- Joins one pad of a small circuit board to one plated hole of a computer card.
- Datum: z along the contact, in mm; the card's surface is z = 14.7 and the card lies beyond it.
- Card hole: 0.46 ±0.05 finished; no solder there.
- Board: 0.6 thick, on the contact's centre line, edge at z = 13.2, with solder-coated lands 1.4 long on both faces. It must stay put until they are melted.
- Plastic floor between them: z = 11.1 to 14.7. The contact is loaded from the board's side.
- Neighbours: 1.8 away across the board, 1.35 along it.
- Loads: 10.7 N while pressed into the card; 1.3 N pull in use; up to 4.2 A.
- Air at -55 to +105 °C.
- 11,200,000 a year.

At eleven million a year this has to be one flat stamping: 0.2 mm phosphor bronze from a progressive die, tinned for the solder and the card hole.

The tail is an eye, 0.56 mm wide, so it is 0.05 to 0.15 mm wider than its hole. Two 0.17 mm legs close on a 0.22 mm slot, which never shuts completely. The flanks are coined round to suit the barrel, and the tip is 0.12 mm across to find the hole.

The stem is 0.6 mm wide, so the eye can pass through its seat first. Barbs of 0.02 and then 0.04 mm per side hold it, and a 1.1 mm wide shoulder takes the pull.

The fork's jaws stand 0.52 mm apart. Each tine bends 0.04 mm over 1.7 mm and grips with about 0.3 N. That only has to last until soldering.

The part in CadQuery (millimetres):

```python
"""Contact, lying flat: y here is the brief's z, and the wafer is the brief's board."""

import cadquery as cq

HEIGHT = 18.5
PLAY = 0.1
CARD_FACE = 14.7
WAFER = 0.6
SEAT = 13.2  # the mounting edge
STRIP, TAIL, NECK, TIP = 0.2, 1.6, 0.4, 0.12
EYE, EYE_LEG, EYE_LENGTH, EYE_FLAT, EYE_Z, EYE_RADIUS = 0.56, 0.17, 1.2, 0.3, 15.35, 0.8
EYE_END = 0.12  # the slot's round ends
STEM, SHOULDER_Z, BARBS, BARB_PITCH = 0.6, 13.7, (0.04, 0.02), 0.3  # the leading barb is the lower
FORK, FORK_GAP, FORK_MOUTH, TINE_TIP, FORK_TIP_Z = 1.1, 0.7, 0.8, 1.04, 11.3
GRIP_Z, GRIP_LENGTH, FORK_PRESS = 11.6, 0.1, 0.04  # the tines hold the wafer with 0.3 N each until they are soldered to it
FORK_ROOT = SEAT + PLAY  # the wafer's edge stops PLAY short of the fork's root, and the solder fixes it there
STEM_END = SHOULDER_Z + PLAY + len(BARBS) * BARB_PITCH


def both_sides(half):
    """A symmetric outline from its right half. A corner is (x, y), or (x, y, radius)."""
    return half + [(-x, *rest) for x, *rest in reversed(half)]


def rounded(corners):
    """The face inside such an outline."""
    outline = cq.Sketch().face(cq.Wire.makePolygon([cq.Vector(*corner[:2]) for corner in corners], close=True))
    for x, y, radius in (corner for corner in corners if len(corner) == 3):
        outline.vertices(cq.selectors.NearestToPointSelector((x, y, 0))).fillet(radius).reset()
    return outline


def barbs(half, start, way):
    """Saw teeth on one edge of a stem, from start toward its leading end."""
    return [corner for k, barb in enumerate(BARBS) for corner in ((half, start + way * k * BARB_PITCH), (half + barb, start + way * (k + 1 / 4) * BARB_PITCH))]


def contact_jaw():
    """The inside of one tine, from the fork's root to its tip, drawn free: the jaw stands FORK_PRESS into the wafer, and solder fills the gap behind it."""
    grip = WAFER / 2 - FORK_PRESS
    return [(FORK_GAP / 2, FORK_ROOT, STRIP / 2), (FORK_GAP / 2, GRIP_Z + 3 * GRIP_LENGTH), (grip, GRIP_Z + GRIP_LENGTH / 2, STRIP / 2),
            (grip, GRIP_Z - GRIP_LENGTH / 2, STRIP / 2), (FORK_MOUTH / 2, FORK_TIP_Z)]


def contact_flank():
    """The outside of the tine, the shoulder and the barbed stem."""
    return [(TINE_TIP / 2, FORK_TIP_Z), (FORK / 2, FORK_ROOT), (FORK / 2, SHOULDER_Z), (STEM / 2, SHOULDER_Z),
            *barbs(STEM / 2, SHOULDER_Z + PLAY, 1), (STEM / 2, STEM_END)]


def eye_edge(middle, end, *end_radius):
    """One edge of a leg of the eye, by its half widths."""
    return [(end, EYE_Z - EYE_LENGTH / 2, *end_radius), (middle, EYE_Z - EYE_FLAT / 2, EYE_RADIUS),
            (middle, EYE_Z + EYE_FLAT / 2, EYE_RADIUS), (end, EYE_Z + EYE_LENGTH / 2, *end_radius)]


def contact_tail():
    """The outside of the needle tail. Beyond the eye's ends it is narrower than the hole."""
    return [(NECK / 2, CARD_FACE - PLAY), *eye_edge(EYE / 2, NECK / 2), (TIP / 2, CARD_FACE + TAIL)]


def contact_eye():
    return both_sides(eye_edge(EYE / 2 - EYE_LEG, EYE_END / 2, EYE_END / 2))


tail = rounded([(0, STEM_END), (STEM / 2, STEM_END), *contact_tail(), (0, CARD_FACE + TAIL)])
body, eye = rounded(both_sides(contact_jaw() + contact_flank())), rounded(contact_eye())

# the tail, its flanks and its point coined round
contact = (
    cq.Workplane("XY")
    .placeSketch(tail)
    .revolve(360, (0, 0, 0), (0, 1, 0))
    .intersect(cq.Workplane("XY").box(FORK, 2 * HEIGHT, STRIP))
)
# fork, stem and eye
contact = (
    contact
    .union(cq.Workplane("XY").placeSketch(body).extrude(STRIP / 2, both=True))
    .cut(cq.Workplane("XY").placeSketch(eye).extrude(STRIP / 2, both=True))
)

result = contact
```
